A toy robot's grey chest carries an orange accent on its left side. Design that accent; 100,000 a year.

Datum: X to the robot's left from its middle, Y up from the floor, Z forward from the torso's side seam.
- The chest is a rounded oval. At Y 131, 146 and 161 its half width is 33.4, 34.3 and 33, and its front lies at Z 35, 37.3 and 32.
- A recess 1.55 deep takes the piece. Its corners (X, Y) at Z 30, before 0.1 play a side: 10.8, 133.6; 19.7, 128.3; 26.3, 131.6 (rounded to radius 4); 31, 128.2; 38, 127.6; 38, 163.8; 31.4, 162.2; 22, 151.5; 18.6, 144.6. Its walls open forward by 1 degree, and it ends at the seam.
- Two 2.6 holes along Z, at (18.5, 135.5) and (24, 141), come out inside at Z 29 and 23.5.
- Keep clear of the shoulder, a ball of radius 19.3 at (43.5, 157, 0).
- Styling wants a faceted lower part and a round ornament facing about 50 degrees outward.
- Children handle it; the colour must not wear off.

The colour has to last, so the piece is moulded in orange ABS rather than painted. It follows the chest's curve and is mostly 1.5 mm thick in the 1.55 recess, which leaves 0.05 behind it. Its edges widen forward by the recess's 1 degree, so it drops in from the front.

Two 2.4 mm pegs pass the 2.6 holes. As moulded they stand 2.2 mm past the inner face. With their chamfered tips that is about 9.3 mm³ of plastic, which forms a flat head 4 mm across and a little over 0.7 high; the 0.8 drawn would take 10.1 mm³. Staking needs no glue or screws, and no head shows outside. The solid pegs are thicker than the wall they grow from, though, so sink marks can show on the face over them; look for these on the first mouldings.

The ornament is a ring with a V groove. Its axis leans 50 degrees, which could lock it in the mould. I therefore slope its flanks about 51 degrees from that axis, so the far side still has a degree of draft along Z and no slide is needed. The facets merge into the lower part. A spherical cut with 0.1 play clears the shoulder.

The part in CadQuery (millimetres):

```python
"""Chest panel left, drawn with its pegs staked. make_chest_panel_left(staked=False) gives it as moulded."""

import math
import cadquery as cq

DRAFT = 1.5
TRIM = 1.5  # thickness of the orange overlays
FIT = 0.1  # play a side between mouldings that locate each other
LEAD_IN = 0.4  # chamfer on posts, bores and sockets
TRUNK = tuple((y, -half, half, back, front, full, 0) for y, half, back, front, full in (
    (106, 21.5, -17, 20.5, 0.18), (110.5, 23, -18, 22.8, 0.16), (114.5, 27, -19, 25.6, 0.1), (121, 30.4, -20, 28.3, 0.1), (127, 32.3, -20, 31.5, 0.15), (131, 33.4, -20, 35, 0.19),
    (136, 34.2, -20, 37.2, 0.22), (146, 34.3, -20, 37.3, 0.17), (154, 33.8, -20, 35.3, 0.14), (161, 33, -19, 32, 0.12), (166, 31.5, -17, 25.5, 0.15), (170, 29, -13, 16, 0.22), (171.5, 26, -8, 8, 0.25)))
PANEL = [(10.8, 133.6), (19.7, 128.3), (26.3, 131.6, 4), (31, 128.2), (38, 127.6), (38, 163.8), (31.4, 162.2), (22, 151.5), (18.6, 144.6)]
PANEL_RING_AT, PANEL_RING_TILT = (27.6, 146.4), 50
PANEL_RING = [(0, -0.9), (5.4, -0.9), (3.6, 0.55), (3.1, 0.55), (2.45, 0.03), (1.75, 0.6), (0, 0.6)]
PANEL_FACET = [(18.7, 144.2, 35.6), (11.1, 133.7, 37.4), (19.7, 128.6, 33.1), (26.6, 135.8, 31.3), (22.5, 145, 31.2), (29.8, 139.5, 23.8), (30.6, 134.5, 21.6), (25.5, 131.6, 27)]
PANEL_STAKES = ((18.5, 135.5, 29), (24, 141, 23.5))
SHOULDER_Y, SHOULDER_X, SHOULDER_R = 157, 43.5, 19.3
STAKE_D, STAKE_HEAD_D, STAKE_HEAD_H = 2.4, 4, 0.8


def tan(degrees):
    return math.tan(math.radians(degrees))


def between(table, at):
    """The row of a table at a value of its first column, on a straight line between its neighbours."""
    a, b = next(((a, b) for a, b in zip(table, table[1:]) if at <= b[0]), table[-2:])
    return [p + (q - p) * (at - a[0]) / (b[0] - a[0]) for p, q in zip(a, b)]


def strides(rows):
    return [math.hypot(b[0] - a[0], max(abs(q - p) for p, q in zip(a[1:5], b[1:5]))) for a, b in zip(rows, rows[1:])]


def faired(rows, split=12):
    """Many rows on curves that pass through the given ones and never overshoot them."""
    steps = strides(rows)
    rates = [[(q - p) / h for p, q in zip(a, b)] for a, b, h in zip(rows, rows[1:], steps)]
    slopes = [rates[0], *([2 * p * q / (p + q) if p * q > 0 else 0 for p, q in zip(a, b)] for a, b in zip(rates, rates[1:])), rates[-1]]
    return [[(1 + 2 * t) * (1 - t) ** 2 * a + t * (1 - t) ** 2 * h * p + t * t * (3 - 2 * t) * b + t * t * (t - 1) * h * q
             for a, b, p, q in zip(rows[k], rows[k + 1], slopes[k], slopes[k + 1])]
            for k, h in enumerate(steps) for t in (i / split for i in range(split))] + [list(rows[-1])]


def grown(rows, by):
    """The rows of the surface that lies so far outside (inside, if negative)."""
    out = []
    for a, row, b in zip(rows[:1] + rows, rows, rows[1:] + rows[-1:]):
        slopes = [(b[i] - a[i]) / (b[0] - a[0]) * (-1) ** i for i in range(1, 5)]
        rise = -by * math.sin(math.atan(sum(slopes) / 4))
        if not out or row[0] + rise > out[-1][0] + 0.01:
            out.append([row[0] + rise, *(row[i] + (-1) ** i * (by * math.hypot(1, s) + s * rise) for i, s in enumerate(slopes, 1)), *row[5:]])
    low, high = max(out[0][0], rows[0][0] - by), min(out[-1][0], rows[-1][0] + by)
    return [between(out, low), *(r for r in out if low + 0.01 < r[0] < high - 0.01), between(out, high)]


def ring_at(y, x0, x1, z0, z1, full, mid):
    """One section of a body, widest at Z = mid. full: 0 an ellipse, 0.4 nearly a rectangle."""
    def spot(t):
        c, s = math.cos(t), math.sin(t)
        return cq.Vector((x0 + x1) / 2 + (x1 - x0) / 2 * c * (1 + full * s * s), y, mid + (z1 - mid if s > 0 else mid - z0) * s * (1 + full * c * c))
    step = math.pi / 8
    return cq.Wire.assembleEdges([
        cq.Edge.makeSpline([spot(k * step) for k in range(a, a + 9)],
                           tangents=[(spot(k * step + 1e-4) - spot(k * step - 1e-4)) * (step / 2e-4) for k in (a, a + 8)],
                           parameters=list(range(9)), scale=False)
        for a in (2, 10)])


def body(rows, grow=0.0):
    """A smooth solid along Y through rows (y, x0, x1, z0, z1, full, mid), or its skin moved out or in by grow."""
    fine = grown(faired(rows), grow) if grow else faired(rows)
    runs = [0]
    for stride in strides(fine):
        runs.append(runs[-1] + stride)
    table = [[run, *row] for run, row in zip(runs, fine)]
    count = 2 * len(rows)
    return cq.Solid.makeLoft([ring_at(*between(table, runs[-1] * k / count)[1:]) for k in range(count + 1)])


def outline(points, z, grow=0.0):
    """A closed wire through corners (x, y) or (x, y, radius) at a height, moved outward by grow."""
    spots = [cq.Vector(p[0], p[1], z) for p in points]
    hand = math.copysign(1, sum(a.cross(b).z for a, b in zip(spots, spots[1:] + spots[:1])))
    corners = []
    for point, before, here, after in zip(points, spots[-1:] + spots, spots, spots[1:] + spots[:1]):
        a, b = (here - before).normalized(), (after - here).normalized()
        turn = math.atan2(a.cross(b).z, a.dot(b))
        here = here + (a + b).cross(cq.Vector(0, 0, hand)) * (grow / (1 + a.dot(b)))
        if len(point) == 2:
            corners.append([here])
            continue
        radius = max(point[2] + grow * hand * math.copysign(1, turn), 0.15)
        reach = radius * abs(math.tan(turn / 2))
        corners.append([here - a * reach, here + (b - a).normalized() * (radius * (1 / math.cos(turn / 2) - 1)), here + b * reach])
    edges = []
    for corner, following in zip(corners, corners[1:] + corners[:1]):
        if len(corner) == 3:
            edges.append(cq.Edge.makeThreePointArc(*corner))
        edges.append(cq.Edge.makeLine(corner[-1], following[0]))
    return cq.Wire.assembleEdges(edges)


def peg(x, y, z0, z1, d, draft=0.6):
    """A round post or hole that is d across at z1 and widens toward z0."""
    at, length = cq.Plane((x, y, z0), (0.6, 0.8, 0), (0, 0, z1 - z0)), abs(z1 - z0)
    solid = cq.Solid.makeCone(d / 2 + length * tan(draft), d / 2, length) if draft else cq.Solid.makeCylinder(d / 2, length)
    return solid.moved(cq.Location(at))


def turned(profile, at=(0, 0, 0), along=(0, 0, 1)):
    """A solid of revolution from corners (radius, length)."""
    way = cq.Vector(along).normalized()
    across = way.cross(cq.Vector(0.5, 0.6, 0.7)).normalized()
    return cq.Workplane(cq.Plane(at, across, across.cross(way))).polyline(profile).close().revolve(360, (0, 0), (0, 1)).val()


def post(x, y, root, tip, d, draft=0.6):
    """A peg with a lead-in on its tip."""
    length = abs(tip - root)
    return turned([(0, 0), (d / 2 - LEAD_IN, 0), (d / 2, LEAD_IN), (d / 2 + length * tan(draft), length), (0, length)], (x, y, tip), (0, 0, root - tip))


def hull(points):
    """The convex solid around the points."""
    spots = [cq.Vector(*p) for p in points]
    sides = {}  # the points on each flat side, and its normal
    for i, a in enumerate(spots):
        for j, b in enumerate(spots[:i]):
            for c in spots[:j]:
                normal = (b - a).cross(c - a)
                if normal.Length < 1e-6:
                    continue
                normal = normal.normalized()
                level = a.dot(normal)
                heights = [p.dot(normal) - level for p in spots]
                if min(heights) > -1e-6 or max(heights) < 1e-6:
                    sides[tuple(k for k, h in enumerate(heights) if abs(h) < 1e-6)] = normal
    faces = []
    for side, normal in sides.items():
        # a corner of the solid lies on three sides or more
        corners = [spots[k] for k in side if sum(k in other for other in sides) > 2]
        centre = sum(corners, cq.Vector(0, 0, 0)) * (1 / len(corners))
        across = corners[0] - centre
        up = normal.cross(across)
        corners.sort(key=lambda p: math.atan2((p - centre).dot(up), (p - centre).dot(across)))
        faces.append(cq.Face.makeFromWires(cq.Wire.makePolygon(corners, close=True)))
    return cq.Solid.makeSolid(cq.Shell.makeShell(faces))


def relief(points, root=0.0, draft=DRAFT):
    """A faceted lump through the points, whose flanks spread by the draft down to Z = root."""
    return hull([*points, *((x + i * abs(z - root) * tan(draft), y + j * abs(z - root) * tan(draft), root) for x, y, z in points for i in (-1, 1) for j in (-1, 1))])


def surface_at(solid, x, y):
    """Z of a solid's skin over a point, on the front."""
    inside = cq.Edge.makeLine(cq.Vector(x, y, 0), cq.Vector(x, y, 60)).intersect(solid)
    return max(v.Z for v in inside.Vertices())


def stake_pegs(stakes, under, staked=True):
    """Pegs that grow from an overlay's inner face, with their heads as staked, or as moulded and still straight."""
    spare = 0 if staked else STAKE_HEAD_H * (STAKE_HEAD_D / STAKE_D) ** 2
    pegs = [(peg if staked else post)(x, y, z + 14, z - spare, STAKE_D - 2 * spare * tan(0.6)).intersect(under) for x, y, z in stakes]
    return pegs + [peg(x, y, z, z - STAKE_HEAD_H, STAKE_HEAD_D, 0) for x, y, z in stakes if staked]


def shoulder_ball(grow=0.0):
    poles = cq.Vector(1, 0.05, 0.08)
    at = cq.Plane((SHOULDER_X, SHOULDER_Y, 0), poles.cross(cq.Vector(0.5, 0.6, 0.7)), poles)
    return cq.Solid.makeSphere(SHOULDER_R + grow, angleDegrees1=-90, angleDegrees2=90).moved(cq.Location(at))


def panel_zone():
    """The panel's outline, true at Z = 30 and widening by a degree toward the front."""
    return cq.Solid.makeLoft([outline(PANEL, z, (z - 30) * tan(1)) for z in (FIT, 42)], ruled=True)


def make_chest_panel_left(staked=True):
    x, y = PANEL_RING_AT
    trunk, zone = body(TRUNK), panel_zone()
    facets = cq.Workplane(obj=relief(PANEL_FACET, 20)).intersect(zone)
    ring = turned(PANEL_RING, (x, y, surface_at(trunk, x, y)), (tan(PANEL_RING_TILT), 0.08, 1))
    panel = (
        cq.Workplane(obj=trunk)
        .intersect(zone)
        .union(facets)
        .union(ring)
        .cut(body(TRUNK, -TRIM))
        .cut(shoulder_ball(FIT))
    )
    for stake in stake_pegs(PANEL_STAKES, body(TRUNK, -TRIM / 2), staked):
        panel = panel.union(stake)
    return panel


result = make_chest_panel_left()
```
